Two equal mitre gears turn the twist drive through a right angle inside the robot's wrist. Each needs a shaft, and one design should serve both, so 6,000 a year.

Measure from the point where the gears' axes cross. The gear has an 8 mm bore that begins at 9.5, and its back lies at 21, followed by a 0.3 shim. A 15 × 28 × 7 bearing sits from 25 to 32, where its outer ring meets a shoulder in the housing, and goes in together with the shaft. A seal lip runs on a diameter of 10 between 34 and 38. An 8 × 16 × 5 bearing sits from 46.5 to 51.5. Beyond it, one shaft carries a belt pulley that ends at 61.5, the other a reducer's wave generator that ends at 68; both have 8 mm bores. Gear and outer hub have keyways for 2 × 2 × 8 keys, and an M3 set screw in each, a quarter turn from the key, holds it along the shaft.

The torque is at most 0.64 N·m, reversing, at 4,300 rpm, in grease.

The loads are light. At the 8 mm end, with the key seat taken off, twisting gives about 16 × 640 / (π × 6.8³) = 10 MPa. The sizes follow the bearings and hubs. I use 42CrMo4, quenched and tempered, which resists wear at the keys. At about 30 HRC it is too soft for the seal lip, whose track should have at least 45 HRC, so the shaft is induction hardened from 33 to 39 and ground there without feed.

The shaft is 52.5 long. A collar 18 across, from 21.3 to 25, does two jobs: the gear's shim bears on one side and the large bearing on the other. A graded shim there sets the gears' backlash without touching the shaft.

The large seat is 15.01, so the bearing is pressed on before the shaft goes in. After it come 10 for the seal and 8 for the small bearing and the outer hub. The shoulder between them lies at 46.2, 0.3 short of the small bearing. The large bearing already stops the shaft, and may be up to 0.12 narrower than 7; the shaft then goes in that much further, and a shoulder at 46.5 would push the small bearing sideways. Here 0.18 still stays free, for the tolerances of the lengths. Both bearing seats are turned in one chucking.

Two key seats, 1.2 deep and in line, lie at 16 and 56.9. The second falls inside either outer hub, so the two shafts are the same.

The part in build123d (millimetres):

```python
"""Bevel shaft."""

from collections import namedtuple
from build123d import *

LEAD_IN = 0.5
PRESS = 0.01


def spot(axis, level, at=(0, 0)):
    """The point at that level along an axis; at gives its other two coordinates, in the order x, y, z."""
    k = "XYZ".index(axis[-1])
    return Vector(*at[:k], level, *at[k:])


def way(side):
    return spot(side, -1 if side[0] == "-" else 1)


def facing(side, level, at=(0, 0), spin=0):
    """The place of a round piece whose own z points to that side."""
    return Plane(spot(side, level, at), x_dir=(0, 1, 0) if side[-1] == "X" else (1, 0, 0), z_dir=way(side)).location * Rot(0, 0, spin)


def rod(d, axis, a, b, at=(0, 0), d_end=None):
    plane = Plane(facing(("+" if b > a else "-") + axis[-1], a, at))
    return Solid.make_cone(d / 2, d_end / 2, abs(b - a), plane) if d_end else Solid.make_cylinder(d / 2, abs(b - a), plane)


def outline(points, r=0):
    face = Face(Wire.make_polygon(points))
    return face.fillet_2d(r, face.vertices()) if r else face


def oblong(u0, u1, v0, v1, r=0):
    """A rectangle with round corners, or a slot if r is half its width."""
    if r and min(u1 - u0, v1 - v0) <= 2 * r:
        a, b = Vector(u0 + r, v0 + r), Vector(u1 - r, v1 - r)
        ahead = (b - a).normalized() * r
        left = Vector(-ahead.Y, ahead.X)
        return Face(Wire([Edge.make_line(a - left, b - left), Edge.make_three_point_arc(b - left, b + ahead, b + left),
                          Edge.make_line(b + left, a + left), Edge.make_three_point_arc(a + left, a - ahead, a - left)]))
    return outline([(u0, v0), (u1, v0), (u1, v1), (u0, v1)], r)


def laid(shape, axis, level):
    return Pos(spot(axis, level)) * {"X": Plane.YZ, "Y": Plane.XZ, "Z": Plane.XY}[axis[-1]].location * shape


def prism(face, axis, a, b, draft=0, edge=0):
    """A face drawn from level a to level b, narrowing by draft, with its far edge rounded."""
    face, run = laid(face, axis, a), spot(axis, b - a)
    face = face if face.normal_at().dot(run) > 0 else -face
    solid = Solid.extrude_taper(face, run, draft) if draft else Solid.extrude(face, run)
    return solid.fillet(edge, solid.faces().sort_by(Axis((0, 0, 0), run))[-1].edges()) if edge else solid


def spun(profile):
    """A solid of revolution about z from (diameter, z) corners; a third number rounds the corner."""
    face = outline([(d / 2, z) for d, z, *_ in profile])
    for d, z, r in (corner for corner in profile if len(corner) == 3):
        face = face.fillet_2d(r, [face.vertices().sort_by_distance((d / 2, z))[0]])
    return Solid.revolve(Plane.XZ.location * face, 360, Axis.Z)


Pocket = namedtuple("Pocket", "name side box r top floor tilt", defaults=(None,))  # box is (u0, u1, v0, v1)
LeadIn = namedtuple("LeadIn", "name side at d top tilt", defaults=(None,))  # of a seat that is bored from the other side
Holes = namedtuple("Holes", "name side points d top depth kind tilt", defaults=("drill", None))  # drill, blind, flat, ream, tap, tap through


def removed(cut):
    """The solids that a machined feature takes away."""
    out = -1 if cut.side[0] == "-" else 1
    if isinstance(cut, Holes) and cut.kind == "blind":
        solids = [facing(cut.side, cut.top, at) * spun([(0, -cut.depth - 0.3 * cut.d), (cut.d, -cut.depth), (cut.d, 0), (0, 0)]) for at in cut.points]
    elif isinstance(cut, Holes):
        solids = [rod(cut.d, cut.side, cut.top, cut.top - out * cut.depth, at) for at in cut.points]
    elif isinstance(cut, LeadIn):
        solids = [rod(cut.d + 2 * LEAD_IN, cut.side, cut.top, cut.top - out * LEAD_IN, cut.at, d_end=cut.d)]
    elif isinstance(cut, Pocket):
        solids = [prism(oblong(*cut.box, cut.r), cut.side, cut.top, cut.floor)]
    else:
        deep = abs(cut.top - cut.floor)
        mouth = [(cut.d, -LEAD_IN), (cut.d + 2 * LEAD_IN, 0)] if cut.fit and not cut.sharp else [(cut.d, 0)]
        solids = [facing(cut.side, cut.top, cut.at) * spun([(0, -deep), (cut.d, -deep), *mouth, (0, 0)])]
    return [Rot(*cut.tilt).inverse() * solid for solid in solids] if cut.tilt else solids


def machine(cuts):
    """Takes the features from the part that is being built."""
    for cut in cuts:
        add(removed(cut), mode=Mode.SUBTRACT, clean=False)


Motor = namedtuple("Motor", "flange flange_t pilot pilot_h pcd screw width stator brake length encoder shaft shaft_end drum")
WRIST_MOTOR = Motor(60, 6, 50, 2.5, 70, 4, 60, 44, 64, 80, 56, 8, 18.5, 26)
KEYS = {8: (2, 4.8), 14: (5, 9), 19: (6, 12), 25: (4, 14)}
KEY_LENGTH = 8
MOTOR_FACE = 43
SHAFT_BEARING = (15, 28, 7)
BEVEL_SHIM = 0.3
BEARING_SEAT = 25
SPLINE_SEAT = 41
SPLINE_TOP = SPLINE_SEAT + 6
Turned = namedtuple("Turned", "outer inner cuts", defaults=((), ()))
BREAK = 0.3  # chamfer at every outside corner, as a lead-in


def chamfered(lands, inward):
    """The corners of a row of lands, with each corner that stands out broken. inward: 1 for an outside, -1 for a bore."""
    points = []
    for k, (d, a, b) in enumerate(lands):
        before, after = (k == 0 or (d - lands[k - 1][0]) * inward > 1), (k == len(lands) - 1 or (d - lands[k + 1][0]) * inward > 1)
        edge = min(BREAK, (b - a) / 3)
        points += [(d - 2 * edge * inward, a), (d, a + edge)] if before else [(d, a)]
        points += [(d, b - edge), (d - 2 * edge * inward, b)] if after else [(d, b)]
    return points


def half_section(piece):
    bore = chamfered(piece.inner, -1) if piece.inner else [(0, piece.outer[0][1]), (0, piece.outer[-1][2])]
    return outline([(d / 2, z) for d, z in chamfered(piece.outer, 1) + bore[::-1]])


def key_seat(z):
    wide, high = KEYS[8]
    return Pocket("key seat", "+X", (-wide / 2, wide / 2, z - KEY_LENGTH / 2, z + KEY_LENGTH / 2), wide / 2, high, high - wide)


SMALL_SEAT, SHAFT_END, SMALL_SEAL = SPLINE_TOP - 0.5, MOTOR_FACE + WRIST_MOTOR.shaft_end, (10, 16, 4)
LARGE_SEAT = BEARING_SEAT + SHAFT_BEARING[2]
BEVEL_BACK = 21
BEVEL_KEY = 16
END_SET = SHAFT_END - 4.6
SHOULDER_GAP = 0.3  # the large bearing alone stops the shaft; even if it is narrow, the shoulder stays clear of the small one
BEVEL_SHAFT = Turned([(8, 9, BEVEL_BACK + BEVEL_SHIM), (18, BEVEL_BACK + BEVEL_SHIM, BEARING_SEAT), (SHAFT_BEARING[0] + PRESS, BEARING_SEAT, LARGE_SEAT),
                      (SMALL_SEAL[0], LARGE_SEAT, SMALL_SEAT - SHOULDER_GAP), (8, SMALL_SEAT - SHOULDER_GAP, SHAFT_END)], (), [key_seat(BEVEL_KEY), key_seat(END_SET)])
piece = BEVEL_SHAFT
hollows = None

with BuildPart() as part:
    with BuildSketch(Plane.XZ):
        add(half_section(piece))
    revolve(axis=Axis.Z)
    if hollows:
        add(hollows, mode=Mode.SUBTRACT)
    machine(piece.cuts)

result = part.part
```
